Three idler gears share the load between the sun and the ring of a robot joint. Design that gear; 15,000 are needed a year.

- Sun: 12 teeth, profile shift 0.42, 7.3 mm tips.
- Ring: 81 teeth, shift -0.1, 39.6 mm tips.
- Both: module 0.5, 20 degrees, 11.7 mm from the sun's axis to the planet's.
- It turns on a hardened 4 mm roller through a needle cage of 4 x 7 x 7 mm with 1.5 mm needles.
- The slot is 7.5 mm wide and holds a 0.2 mm steel shim on each side too.
- At peak each mesh carries 242 N and the roller 484 N, in both directions; up to 750 rpm on the roller.
- The joint must be easy to push back by hand. Grease lubricated.

Between 12 and 81 teeth the planet would want (81 - 12)/2 = 34.5. It gets 34, without shift, as the sun's and ring's shifts make up the centre distance. The tips come to 18 mm and the roots to 15.75. The teeth are 0.03 mm thinner than nominal for backlash.

At the small sun the contact pressure is about 475 × √(242/(7 × 6.1) × 1.35) = 1,300 MPa, which needs a hard surface. So the gear is 16MnCr5: turned, hobbed and case-hardened.

The needles run directly in the bore, which saves a separate race. The bore is ground to 7.01 mm, so needles and roller keep about 0.01 mm of play. Both faces are ground as well, to 7 mm of width, which leaves 0.1 mm of end play between the shims. The bore's edges have 0.3 mm chamfers that lead the cage in.

The model, in FreeCAD:

```python
"""Planet."""

import math
import FreeCAD as App
import Part
from FreeCAD import Vector

LEAD_IN = 0.3
MODULE, PRESSURE_ANGLE, BACKLASH = 0.5, 20, 0.03
PLANET_Z = 34
PLANET_W = 7
PLANET_TIP, PLANET_ROOT = MODULE * (PLANET_Z + 2), MODULE * (PLANET_Z - 2.5)
PIN_D = 4
NEEDLE_D, NEEDLE_PLAY = 1.5, 0.01
PLANET_BORE = PIN_D + 2 * NEEDLE_D + NEEDLE_PLAY  # 7 G6: the needles keep 0.005 to 0.02 of play


def polar(radius, degrees):
    return Vector(radius * math.cos(math.radians(degrees)), radius * math.sin(math.radians(degrees)), 0)


def spaced(count, first=0):
    return [first + k * 360 / count for k in range(count)]


def flank(teeth, shift, thinning, inner, outer):
    """An involute flank as (radius, degrees from the tooth's middle), from the base circle or the inner radius out."""
    alpha = math.radians(PRESSURE_ANGLE)
    base = MODULE * teeth / 2 * math.cos(alpha)
    half = (math.pi / 2 + 2 * shift * math.tan(alpha) - thinning / MODULE) / teeth + math.tan(alpha) - alpha
    first, last = (math.sqrt(max(r / base, 1) ** 2 - 1) for r in (inner, outer))
    rolls = [first + (last - first) * k / 4 for k in range(5)]
    return [(base * math.hypot(1, t), math.degrees(half - t + math.atan(t))) for t in rolls]


def spline(points):
    curve = Part.BSplineCurve()
    curve.interpolate(points)
    return curve.toShape()


def line(start, end):
    return Part.LineSegment(start, end).toShape()


def toothed(teeth, shift, thinning, inner, outer):
    """The outline of a spur gear, with a tooth on +x."""
    side = flank(teeth, shift, thinning, inner, outer)
    rising, falling = ([polar(r, way * a) for r, a in side] for way in (-1, 1))
    root = side[0][1]
    tooth = [spline(rising), line(rising[-1], falling[-1]), spline(falling[::-1])]
    if side[0][0] > inner + 0.01:
        tooth = [line(polar(inner, -root), rising[0])] + tooth + [line(falling[0], polar(inner, root))]
    tooth = tooth + [line(polar(inner, root), polar(inner, 360 / teeth - root))]
    edges = [edge.rotated(Vector(0, 0, 0), Vector(0, 0, 1), a) for a in spaced(teeth) for edge in tooth]
    return Part.Face(Part.Wire(edges))


gear = toothed(PLANET_Z, 0, BACKLASH, PLANET_ROOT / 2, PLANET_TIP / 2)
planet = gear.extrude(Vector(0, 0, PLANET_W))
planet = planet.cut(Part.makeCylinder(PLANET_BORE / 2, PLANET_W))  # outer race of a needle cage K 4x7x7
planet = planet.makeChamfer(LEAD_IN, [e for e in planet.Edges if type(e.Curve) is Part.Circle])

result = planet
Part.show(result)
```
